- Job: one of four crane points on the sides of a dredging robot's steel valve box. 240 a year.
- Wall: steel, flat for 195 mm up to a bend, leaning inward 6 degrees. Above the bend it leans in 19 degrees.
- Datum is the bend's outer corner. The box lid's edge lies 6 mm inboard of it, with the rim's underside 128 mm above.
- The chain rises past that edge, so the pull point must lie at least 15 mm outside the lid and stay below the rim.
- Shackle pins up to 25 mm.
- Load: 600 kg on two lugs with a snatch factor of 2, so 7 kN each along a chain that leans up to 30 degrees outward from vertical.
- Outdoors and under water.

The pull has to stand clear of the lid while the wall falls away inward, so the lug needs a foot that follows the wall and a leg that leans out.

It is one strip of 12.7 mm S235, 88 mm wide, laser cut and bent once by 35 degrees. The foot is welded to the flat wall. The leg then leans 29 degrees outward from vertical, which puts the hole 45 mm outside the lid's edge and leaves the tip about 35 mm below the rim.

The worst pull is the upright one: with 7 kN in line with the hole, the bend sees about 225 N m. On a section modulus of 88 × 12.7² / 6 = 2,366 mm³ that is 95 MPa, about 101 with the direct pull, against 235 MPa. At 30 degrees the chain pulls nearly along the leg, and the bend sees far less.

The 30 mm hole takes the shackle pin and keeps 19 mm of metal above it. The top corners have a 24 mm radius so that slings do not catch. The inside bend radius is 22 mm, which suits this thickness on a brake.

The largest shackle sets the bend. One with a 25 mm pin has limbs about 22 mm thick and 36 mm apart, and it stands taller than the 68 mm from the hole to the rim. With the chain upright its inner limb reaches 18 + 22 = 40 mm inboard of the hole's middle, so it clears the lid by about 5 mm. The pin can tilt only about 17 degrees in its hole, so the shackle also keeps some 12 degrees of the leg's lean, which adds to that gap. But the chain then sits about 95 mm up a leaning shackle, up to 20 mm further out than the hole. That raises the lever at the bend from 32 to 52 mm and the moment to 364 N m, or about 160 MPa with the direct pull, which is the lug's highest stress and still under 235. A bend of 13 degrees would meet the 15 mm for the pull point, with the hole 21 mm outside the lid's edge, but the limb would foul the lid by about 19 mm.

The model, in CadQuery:

```python
"""Lifting lug.

The origin is the middle of the foot's lower edge, on the wall's face: y runs up the wall and z away from it.
The wall's bend, the brief's datum, is at y = 76.
"""

import math
import cadquery as cq

T13 = 12.7
LUG_W = 88
LUG_FOOT = 78
LUG_LEG = 104
LUG_BEND = 35  # keeps the inner limb of a shackle with a 25 pin clear of the lid

bend = math.radians(LUG_BEND)
leg = cq.Plane(origin=(0, LUG_FOOT, 0), xDir=(1, 0, 0), normal=(0, -math.sin(bend), math.cos(bend)))
tip = (LUG_FOOT + LUG_LEG * math.cos(bend), LUG_LEG * math.sin(bend))
inner = (LUG_FOOT - T13 * math.tan(bend / 2), T13)

section = [
    (0, 0),
    (LUG_FOOT, 0),
    tip,
    (tip[0] - T13 * math.sin(bend), tip[1] + T13 * math.cos(bend)),
    inner,
    (0, T13),
]
lug = cq.Workplane("YZ").polyline(section).close().extrude(LUG_W / 2, both=True)

# the bend, 22 inside
lug = lug.edges("|X").edges(cq.selectors.NearestToPointSelector((0, *inner))).fillet(22)
lug = lug.edges("|X").edges(cq.selectors.NearestToPointSelector((0, LUG_FOOT, 0))).fillet(22 + T13)

# the leg's rounded corners and the shackle's hole
lug = lug.faces(">Y").edges("not |X").fillet(24)
lug = lug.cut(cq.Workplane(leg).center(0, LUG_LEG - 34).circle(30 / 2).extrude(T13))

result = lug
```
